A strut on a stair climber swings about a fixed 12 mm steel axle that runs between two frame posts. The strut's foot is a cross tube, 22 mm outside, with a 15 mm bore, 17 mm deep, in each end. We need the bearing for these ends. It must also keep the tube from wandering along the axle.

Measured from the tube's end face, the post is 13.3 mm away. A 1 mm shim, 18 mm across, lies against the post; its thickness is chosen at assembly to suit the welded frame.

The strut pushes with up to 3.8 kN, half at each end. It swings through 55 degrees, by hand, a few times a day. Nobody will grease it, and it gets damp. Each machine takes two, so 1,200 a year.

Slow, rare movement without grease suits a plain acetal bearing, which doesn't rust. I turn it from rod, as 1,200 a year of so simple a shape doesn't call for a mould.

The spigot is 15 mm long, 2 mm short of the bore's floor, and 15.1 mm across, so it presses in. Its bearing pressure on the axle is 1,900 / (12 × 15) = 10.6 MPa, moderate for acetal at hand speed. The hole is 12.3 mm; even if the press fit closes it by the full 0.1 mm, it still turns freely.

Outside the tube the bush grows into a collar 12 mm long. With the shim that leaves 13.3 − 1 − 12 = 0.3 mm of play at each end. The collar is 25 mm across, so it covers the tube's whole end face and the tube can't ride over it.

The model, in build123d:

```python
"""Stay bush."""

from math import radians, tan
from typing import NamedTuple
from build123d import *

EDGE = 0.4
PRESS = 0.05
STAY_AXLE_D = 12
STAY_BUSH_L = 12


def cut_holes(holes):
    """Drills, taps and countersinks in the part that is being built."""
    base = (Align.CENTER, Align.CENTER, Align.MIN)
    for hole in holes:
        r, plane = hole.d / 2, Plane(hole.at, z_dir=hole.along)
        with Locations(plane):
            Cylinder(r, hole.depth, align=base, mode=Mode.SUBTRACT)
            if hole.tap:
                Cylinder(hole.tap / 2, hole.thread, align=base, mode=Mode.SUBTRACT)
            if hole.sink:
                Cone(hole.sink / 2, r, hole.sink / 2 - r, align=base, mode=Mode.SUBTRACT)
        with Locations(plane.offset(hole.depth)):
            Cone(r, 0, r / tan(radians(59)), align=base, mode=Mode.SUBTRACT)


class Round(NamedTuple):
    """A turned shape along Z. outside and inside: (diameter, length) steps from z = start; a diameter of 0 is solid."""

    outside: list
    inside: list = ()
    start: float = 0

    def step(self, k):
        """Diameter, start and end of a step of the outside."""
        start = self.start + sum(length for _, length in self.outside[:k])
        return self.outside[k][0], start, start + self.outside[k][1]

    def side(self, inner=False):
        """The (radius, z) corners of the outside or the bore, with lead-ins at both ends."""
        steps, points, z = self.inside if inner else self.outside, [], self.start
        for d, length in steps or [(0, sum(length for _, length in self.outside))]:
            points += [(d / 2, z), (d / 2, z + length)]
            z += length
        for end, way in ((0, 1), (-1, -1)):
            r, z = points[end]
            if r:
                lead = [(r + (EDGE if inner else -EDGE), z), (r, z + way * EDGE)]
                points = lead + points[1:] if way > 0 else points[:-1] + lead[::-1]
        return points


def half_section(points):
    with BuildSketch(Plane.XZ) as sketch:
        Polygon(*points, align=None)
    return sketch.sketch


STAY_BAR_SEAT = 15
STAY_BUSH = Round([(STAY_BAR_SEAT + 2 * PRESS, 15), (25, STAY_BUSH_L)], [(STAY_AXLE_D + 0.3, 15 + STAY_BUSH_L)], start=-15)
shape = STAY_BUSH
holes = ()

with BuildPart() as part:
    revolve(half_section(shape.side() + shape.side(inner=True)[::-1]), Axis.Z)
    cut_holes(holes)

result = part.part
```
